A row of 34 open-topped iron covers, 1.5 g each, is pushed along a channel at 100 mm/s and coasts when the pusher stops. It should stop within 0.3 mm. Design a brake that rests on the leading cover.

Heights from the table: the mounting face looks down at 29 mm, and the covers' rims are at 23.8. Rims repeat every 19.6 mm; between them the top is open, about 1 mm deep. Two guide strips leave a slot 12 mm wide. Along the row, two M3 screws come up into the mounting face 8 mm apart, and there are 67 mm from the first of them to the end of the track. When the row stops, two rims meet 32.6 mm downstream of that first screw, in the middle of the track. To either side they curve apart, as the covers' ends are round, 9.8 mm in radius, with rims 0.5 mm thick.

Friction is about 0.2 on each face of a cover. The brake rubs at every stroke, some 40 a minute. We build 20 machines a year, one brake in each.

The row carries 0.5 x 0.051 x 0.1² = 0.26 mJ. A 4 N press rubs above and below the cover, 4 x 0.4 = 1.6 N, and stops it in 0.16 mm.

A leaf of spring steel does this in the 5 mm of height there is. It is 0.3 mm thick and 10 mm wide, cut flat and bent: a tab with two 3.4 mm holes, a ramp about 19 mm long at 15 degrees, and a flat sole. It points downstream, so covers meet the ramp and never an edge. The sole is 21 mm long, more than a pitch, so there is always a rim under it. Between rims the heel sinks some 0.7 mm into the open cover, which is 1 mm deep, and the ramp lifts it over the next rim.

The ramp is bent 6 degrees further than it sits. That is 2 mm at the heel: 3 x 4,635 x 2 / 18.9³ = 4 N. This holds with a rim under the heel; with one halfway along the sole it is under 2 N. The row stops with two rims meeting 1.3 mm past the heel, but only in the middle: they are round, and 4.3 mm to either side the upstream one lies 9.8 - √(9.5² - 4.3²) = 1.3 mm further back, under the heel. So the 4 N and the 0.16 mm hold there. Bending stress at the knee is about 510 MPa, which suits spring steel.

CAD program (CadQuery, mm):

```python
"""Drag spring. Hangs under the mounting face, between the guide strips, and brakes the row of covers.

Drawn as it sits, with its ramp at 15 degrees; it is made with the ramp bent to 21. z = 0 is the table, and covers travel toward -x.
"""

from math import radians, tan
import cadquery as cq

COVER_H = 3.8
BED_H = 24
FLOOR_H = 20
STRIP_T = 5
TRACK_H = BED_H + STRIP_T

start, tab, sole, wide, t, r, angle = -289, 17, 21, 10, 0.3, 1.5, 15
screw_clear = 3.4  # M3
screw_points = [(-293, 0), (-301, 0)]

top, bottom = TRACK_H, FLOOR_H + COVER_H
knee = start - tab
heel = knee - (top - t - bottom) / tan(radians(angle))
end = heel - sole
miter = t / 2 * tan(radians(angle / 2))  # shift of the sharp corners from the middle of the sheet

spring = (
    cq.Workplane("XZ")
    .polyline([
        (start, top), (knee - miter, top), (heel - miter, bottom + t), (end, bottom + t),
        (end, bottom), (heel + miter, bottom), (knee + miter, top - t), (start, top - t),
    ])
    .close()
    .extrude(wide / 2, both=True)
)

# bends: r inside, r + t outside
for x, z, radius in [
    (knee - miter, top, r + t),
    (knee + miter, top - t, r),
    (heel - miter, bottom + t, r),
    (heel + miter, bottom, r + t),
]:
    spring = spring.edges("|Y").edges(cq.selectors.NearestToPointSelector((x, 0, z))).fillet(radius)

screw_holes = cq.Workplane("XY").pushPoints(screw_points).circle(screw_clear / 2).extrude(TRACK_H + 1)

result = spring.cut(screw_holes)
```
